The pilot's camera on a racing quadcopter needs a mount that stands upright at the nose and does not rattle. Take the middle of the opening as datum.

Above and below are flat plates, 1.2 mm thick, with 35 mm clear between them. Each has a slot on the centre line, 1.7 mm wide fore and aft and 7.7 mm long across, with round ends. The upper plate is screwed down last, onto posts 5.5 mm in diameter that stand 14 mm to either side.

The camera weighs 8 g and has a body 20 mm square. Its lens barrel, 14 mm across, points forwards through the mount. Two M2 threads, 5.3 mm deep, lie at opposite corners of a 15 mm square round the lens. The load is motor vibration. We need 300 a year.

The slots and the closing plate can hold this part without screws of its own. It is routed from 1.5 mm 7075-T6 sheet, which leaves 0.2 mm in the slots for the anodising and some play. A 6 mm tab at each end enters its slot, with 0.4 mm chamfers to find the way.

Play alone would rattle, so the shoulders are 35.08 mm apart. They stand 0.08 mm over the posts, and the upper plate clamps them as it is screwed down. Rounded reliefs beside each tab keep the cutter's corner radius from holding the shoulders off.

The plate is 21 mm wide, covers the camera body and clears each post by 0.75 mm. A 14.5 mm hole passes the lens barrel. Two 2.2 mm holes take M2 x 6 screws, which reach 4.5 mm into the camera.

The model, in build123d:

```python
"""Camera plate, drawn lying flat: y is up and z forwards when it is fitted.

The back face, against the camera, is on z = 0, 0.75 mm behind the middle of the slots.
"""

from build123d import *

M2_CLEAR = 2.2
PLATE_T = 1.2
STANDOFF_H = 35
CAMERA_PLATE_W, CAMERA_PLATE_T, CAMERA_PLATE_R = 21, 1.5, 4
CAMERA_TAB_W = 6
TAB_CHAMFER = 0.4
TAB_RELIEF = 1.8
CAMERA_NIP = 0.08  # the shoulders stand so much over the posts, and the upper plate's screws clamp them
CAMERA_SCREWS = 15
LENS_HOLE = 14.5
CAMERA_HOLES = [(k * CAMERA_SCREWS / 2, k * CAMERA_SCREWS / 2) for k in (-1, 1)]

tab, shoulder = CAMERA_TAB_W / 2, (STANDOFF_H + CAMERA_NIP) / 2
with BuildPart() as plate:
    with BuildSketch() as plan:
        Rectangle(2 * tab, STANDOFF_H + 2 * PLATE_T)
        chamfer(plan.vertices(), TAB_CHAMFER)
        RectangleRounded(CAMERA_PLATE_W, 2 * shoulder, CAMERA_PLATE_R)
        with GridLocations(2 * tab + TAB_RELIEF, 2 * shoulder, 2, 2):  # reliefs let the shoulders seat
            SlotCenterToCenter(1, TAB_RELIEF, rotation=90, mode=Mode.SUBTRACT)
        Circle(LENS_HOLE / 2, mode=Mode.SUBTRACT)
        with Locations(*CAMERA_HOLES):
            Circle(M2_CLEAR / 2, mode=Mode.SUBTRACT)
    extrude(amount=CAMERA_PLATE_T)

result = plate.part
```
